Three AA cells in series feed a toy robot, and this contact ends the row: one copy meets a plus pole, the other carries a soldered coil spring, 3.8 mm inside, for a minus pole. So 200,000 are made a year. In the moulded bay the cell's axis lies 7.15 mm above the floor. At the end wall is a slot 11.3 mm wide and 0.5 mm deep, behind two guide ribs that reach 1.6 mm from the wall and stand 8.4 mm apart. The floor is 1.8 mm thick, with an opening of 3.3 x 1.1 mm at the wall. A wire is soldered on behind it. Current peaks at 0.9 A, and leaking cells and damp are to be expected.

The plate slides into its slot from the open side of the bay and must then stay there. I stamp it from 0.38 mm brass strip, which conducts, solders and bends well, and nickel plate it against corrosion.

It is 11 mm wide and 12 mm high, so the ribs overlap each edge by 1.3 mm. A tab 3 mm wide goes through the floor and is folded over for 2.2 mm behind it. The fold locks the plate and gives the wire its place, away from the cells.

A dimple on the cell's axis is 0.8 mm high and 3.8 mm across at its foot. It meets the plus pole on one copy and centres the spring on the other, so one die serves both ends. With the plate it reaches 1.2 mm from the wall, less than the ribs' 1.6 mm. A cell put in backwards rests its flat end on the ribs and doesn't touch.

The part in CadQuery (millimetres):

```python
"""End contact."""

import cadquery as cq

CELL_D = 14.3
BAY_WALL = 1.8
CONTACT_T, CONTACT_H, CONTACT_TAB, CONTACT_FOLD, END_W = 0.38, 12, 3, 2.2, 11
CONTACT_PIP = (2.2, 0.8)  # top and height of the dimple that meets a cell's plus pole, or centres a spring

width = END_W

t, floor = CONTACT_T, BAY_WALL + 0.05

plate = (
    cq.Workplane("XY")
    .box(width, CONTACT_H, t, centered=(True, False, False))
    .edges("|Z and <Y")
    .fillet(0.5)
    .edges("|Z and >Y")
    .fillet(1.5)
)

# the solder tab, folded down
tab = (
    cq.Workplane("YZ")
    .polyline(
        [
            (0, 0),
            (0, t),
            (-floor - t, t),
            (-floor - t, -CONTACT_FOLD),
            (-floor, -CONTACT_FOLD),
            (-floor, 0),
        ]
    )
    .close()
    .extrude(CONTACT_TAB / 2, both=True)
    .faces("<Y")
    .edges(">Z")
    .fillet(0.95 * t)
)

# A dimple on the axis of the cell.
r, high = CONTACT_PIP[0] / 2, CONTACT_PIP[1]
pip = (
    cq.Workplane("XZ", origin=(0, CELL_D / 2, 0))
    .polyline([(0, 0), (r + high, 0), (r, high), (0, high)])
    .close()
    .revolve(360, (0, 0), (0, 1))
)

result = plate.union(tab).union(pip.translate((0, 0, t))).cut(pip)
```
